- Seals and holds one short end of a pleated H14 filter pack and its face screen in an aluminium frame, so that no air passes round the paper.
- Datum: the end bar's web, and the top of its lower flange.
- The bar forms a channel 558.6 mm long between the side bars' webs, 66.6 mm high and 12.3 mm deep. Nothing may come past its mouth.
- A ledge 4 mm deep fills heights 10.6 to 11.8 mm, along this bar and both side bars.
- Pack: 555.6 mm wide, from 11.8 to 61.8 mm high. Its 720 leaves run along the web, 1.6 mm apart on average.
- Screen: 555.6 mm wide, from 0 to 2 mm high, with a solid border.
- Both start 0 to 3 mm from the web.
- Load: half the pack's weight and air pressure, 84 N downward.
- Silicone is banned; 5 to 40 °C.
- Needed: 4,000 a year.

The leaves are only about 1.6 mm apart, so a solid strip could not follow them. A liquid can: polyurethane is poured into the channel with this end lowest, and sets there. It contains no silicone, and the frame is its mould.

The depth is the main choice. At 6 mm, pack and screen dip 4.5 mm into the resin, and still 3 mm if they lie against the far end. That buries about three of the 720 leaves, so almost no filter area is lost.

The resin fills the channel's whole 66.6 mm height and runs from one side web to the other, which closes the corners too. It reaches 2 mm past the ledge's edge and joins above and below it, so it is locked in place as well as bonded.

The bond is lightly loaded: 84 N over the end leaf's 555.6 x 50 mm is 0.003 MPa. Tightness therefore matters more than strength, and each filter needs a leak scan.

The part in build123d (millimetres):

```python
"""End potting. The origin is at the frame's outer foot, midway along the end bar:
the web's inner face is at y = 5.7, and the top of the lower flange at z = 1.2."""

from build123d import *

GAP = 0.3
FILTER_L, FILTER_W, FILTER_H = 1170, 570, 69
WALL = 1.2
KEY_T = 3
RECESS = WALL + KEY_T + GAP
WEB_IN = RECESS + WALL
CHANNEL_L, CHANNEL_W, CHANNEL_H = FILTER_L - 2 * WEB_IN, FILTER_W - 2 * WEB_IN, FILTER_H - 2 * WALL
POTTING_T, PACK_PLAY, SEAT_W = 6, 1.5, 4  # pack and screen dip 4.5 into the resin, and 3 if they lie against the far web
PACK_L, PACK_W = CHANNEL_L - 2 * PACK_PLAY, CHANNEL_W - 2 * PACK_PLAY
PACK_H, PACK_Z, PLEATS, PAPER = 50, 13, 360, 0.4  # 20 m2 of paper, about 110 Pa at 0.45 m/s
SCREEN_T = 2
BASE = (Align.CENTER, Align.CENTER, Align.MIN)


def strip(length, width, height):
    with BuildPart() as p:
        Box(length, width, height, align=(Align.CENTER, Align.MIN, Align.MIN))
    return p.part


def make_media_pack():
    step = (PACK_L - 2 * PAPER) / (2 * PLEATS)
    folds = [(PAPER - PACK_L / 2 + i * step, i % 2) for i in range(2 * PLEATS + 1)]
    under = [at for x, up in folds for at in ([(x, PACK_H - PAPER)] if up else [(x - PAPER, 0), (x + PAPER, 0)])]
    over = [at for x, up in folds for at in ([(x - PAPER, PACK_H), (x + PAPER, PACK_H)] if up else [(x, PAPER)])]
    leaf = [(PACK_L / 2, PACK_H), (PACK_L / 2 - PAPER, PACK_H)]
    with BuildPart() as p:
        outline = Wire.make_polygon(under + leaf + over[::-1] + [(-x, z) for x, z in leaf[::-1]])
        extrude(Plane.XZ * Face(outline), PACK_W, dir=(0, 1, 0))
    return p.part


length = CHANNEL_W
middle = Pos(0, FILTER_L / 2) * Rot(0, 0, 90)

with BuildPart() as p:
    with Locations((0, WEB_IN, WALL)):
        add(strip(length, POTTING_T, CHANNEL_H))
    with BuildSketch(Plane.XY.offset(PACK_Z)), Locations(middle):
        Rectangle(FILTER_L, FILTER_W)
        Rectangle(CHANNEL_L - 2 * SEAT_W, CHANNEL_W - 2 * SEAT_W, mode=Mode.SUBTRACT)
    extrude(amount=-WALL, mode=Mode.SUBTRACT)
    with Locations(middle * Pos(0, 0, WALL)):
        Box(PACK_L, PACK_W, SCREEN_T, align=BASE, mode=Mode.SUBTRACT)
    with Locations(middle * Pos(0, -PACK_W / 2, PACK_Z)):
        add(make_media_pack(), mode=Mode.SUBTRACT)

result = p.part
```
